- Keeps a plastic oil tank from jumping up when the truck crosses a bump. A strap already holds it against the bulkhead.
- Datum: x forward, y to the left of the truck's centre line, z from the floor.
- Bulkhead: rear face at x 575, with two M8 threads at z 783, y -500 and -460.
- Tank: x 410 to 575, top at z 755, all edges rounded to 22 mm.
- A filler cap 56 mm across stands on the tank at x 475, y -470, and must stay free to turn.
- Full tank: 22 kg. Allow for an upward jolt of its own weight, 220 N.
- Must come off for a tank change. Oil mist, up to 60 °C. 150 a year.

The tank's rounded edge sets the reach. Its top is flat only up to x 553, so a short lip at the bulkhead would press on the curve. I let the foot run 50 out, to x 525: 28 mm of it rests on the flat top, and 22 mm remain to the filler cap.

An angle of 3 mm S235 does this, laser-cut and bent once. It is 60 wide, which takes both screws 40 apart with 10 left outside each centre. The upright leaf is 42 high and has 9 mm holes for the M8 screws.

If the whole jolt comes at the foot's tip, 47 from the upright, the bend sees 220 x 47 / 90 = 115 MPa, half of what S235 yields at. Two screws free it for a tank change.

CAD program (OpenSCAD, mm):

```openscad
// Tank stop.

$fn = 96;
eps = 0.01;

BULK_X = 575;
TANK_TOP = 755;

LENGTH = 60;
HEIGHT = 42;
DEPTH = 50;
T = 3;
BEND = 6;  // outer radius

SCREW_D = 9;
TANK_STOP_SCREWS = [for (dy = [-20, 20]) [-480 + dy, TANK_TOP + 28]];

// Points of an arc about the centre of the bend.
function bend(r, from, to, steps = $fn / 4) =
    [for (k = [0:steps])
        let (a = from + (to - from) * k / steps)
        [BULK_X - BEND + r * cos(a), TANK_TOP + BEND + r * sin(a)]];

// The section of the bent sheet, in x and z.
module section() {
    polygon(concat(
        [[BULK_X, TANK_TOP + HEIGHT]],
        bend(BEND, 0, -90),
        [[BULK_X - DEPTH, TANK_TOP], [BULK_X - DEPTH, TANK_TOP + T]],
        bend(BEND - T, -90, 0),
        [[BULK_X - T, TANK_TOP + HEIGHT]]
    ));
}

difference() {
    translate([0, -450, 0])
        rotate([90, 0, 0])
            linear_extrude(LENGTH)
                section();

    for (at = TANK_STOP_SCREWS)
        translate([BULK_X - T - eps, at[0], at[1]])
            rotate([0, 90, 0])
                cylinder(d = SCREW_D, h = T + 2 * eps);
}
```
